A robot's camera head turns endlessly on an upright shaft, with two 3 mm leads and their crimp contacts passing up through it (100 a year, outdoors). Heights are from the roof: 6804 bearings (20 × 32 × 7, inner ring 23.8 across) sit at 18 to 25 and 30 to 37; the head's cap has an 18 mm socket that ends at 58, with an M4 set screw at 53. Below, a 13 mm bore surrounds the shaft, and a gear (24 teeth of module 1, 20 degrees) with a 12 mm bore and two flats 11 apart sits at -31 to -22, its clamping hub reaching -13, over a 12 × 1 circlip. A 9.2 mm rubber sleeve plugs into the lower end. The head may be pushed with 150 N at 151, and torque reaches 5 N m.

The leads fix the bore at 9 mm, and the gear fixes the outside there at 12, so the lower wall is only 1.5 mm. Free-cutting 303 stainless turns well at that thickness and needs no plating on the fits.

Between the bearings a 23 mm collar, 5 long, sets the inner rings apart. It stays inside their 23.8, clear of the seals. Each bearing is pressed on from its own end to a 20.01 seat.

The top is 17.97 for the cap, with a milled flat so that the set screw can't slip or raise a burr on the fit. A push of 150 N gives 17 N m just above the bearings, or 32 MPa.

The tail has two flats 10.96 apart for the gear and a groove for the circlip. At the flats the wall is 0.98 mm, and 5 N m makes about 31 MPa of shear there. The gear's teeth, 12 mm from the axis, then also push the tail aside with 443 N. Where it meets the lower bearing's seat, 44.5 mm above the middle of the teeth, that gives 19.7 N m, or 172 MPa, and 176 MPa with the torsion. Annealed 303 yields at 190 MPa or more, so the tail holds, but with little to spare. It ends at -33.7, just past the groove.

The part in FreeCAD (millimetres):

```python
"""Pan spindle."""

import FreeCAD as App
import Part
from FreeCAD import Vector

BEARINGS = {"6004": (20, 42, 12, 27), "6201": (12, 32, 10, 18.4), "6804": (20, 32, 7, 23.8)}  # bore, outside, width, inner ring
SEAT_Z = 18
BEARING_GAP = 5
SPINDLE_D, SPINDLE_BORE, SPINDLE_END, SPINDLE_TOP, SPINDLE_HEAD, SPINDLE_FLAT = 12, 9, -33.7, 58, 18, 0.5
GEAR_W = 9
GEAR_Z = -31
WHEEL_PLAY, WHEEL_GROOVE, CAP_SCREW_Z = 0.04, (11.5, 1.1), 53  # the wheel slides on two flats, over a circlip DIN 471 12 x 1; the cap has a set screw
LEAD_IN, IN_RING = 0.5, 0.01  # chamfers, and the interference of the bearings' seats in metal


def half_section(*corners):
    """To revolve about z. Each corner is diameter, z and perhaps a chamfer."""
    spots, points = [Vector(c[0] / 2, 0, c[1]) for c in corners], []
    for k, (corner, spot) in enumerate(zip(corners, spots)):
        near = spots[k - 1], spots[(k + 1) % len(spots)]
        points += [spot + (n - spot).normalize() * corner[2] for n in near] if len(corner) > 2 else [spot]
    return Part.Face(Part.makePolygon(points + [points[0]]))


UPPER_SEAT = SEAT_Z + BEARINGS["6804"][2] + BEARING_GAP
CLIP_Z = UPPER_SEAT + BEARINGS["6804"][2]
FLAT_W = 6
WHEEL_FLATS = SPINDLE_D - 2 * SPINDLE_FLAT

bore, _, width, _ = BEARINGS["6804"]
seat, tail, head, collar, (groove, groove_w) = bore + IN_RING, SPINDLE_D - 0.03, SPINDLE_HEAD - 0.03, bore + 3, WHEEL_GROOVE
profile = half_section((SPINDLE_BORE, SPINDLE_END), (tail, SPINDLE_END, LEAD_IN), (tail, GEAR_Z - groove_w), (groove, GEAR_Z - groove_w), (groove, GEAR_Z), (tail, GEAR_Z), (tail, SEAT_Z),
                       (seat, SEAT_Z, LEAD_IN), (seat, SEAT_Z + width), (collar, SEAT_Z + width), (collar, UPPER_SEAT), (seat, UPPER_SEAT),
                       (seat, CLIP_Z + 1, LEAD_IN), (head, CLIP_Z + 1), (head, SPINDLE_TOP, LEAD_IN), (SPINDLE_BORE, SPINDLE_TOP))
spindle = profile.revolve(Vector(0, 0, 0), Vector(0, 0, 1), 360)

flat_x = (WHEEL_FLATS - WHEEL_PLAY) / 2
for x in (-flat_x - 2, flat_x):  # two flats drive the wheel
    spindle = spindle.cut(Part.makeBox(2, SPINDLE_D, GEAR_Z + GEAR_W - SPINDLE_END, Vector(x, -SPINDLE_D / 2, SPINDLE_END)))

# for the cap's set screw
spindle = spindle.cut(Part.makeBox(2, SPINDLE_HEAD, FLAT_W, Vector(SPINDLE_HEAD / 2 - SPINDLE_FLAT, -SPINDLE_HEAD / 2, CAP_SCREW_Z - FLAT_W / 2)))

result = spindle
Part.show(result)
```
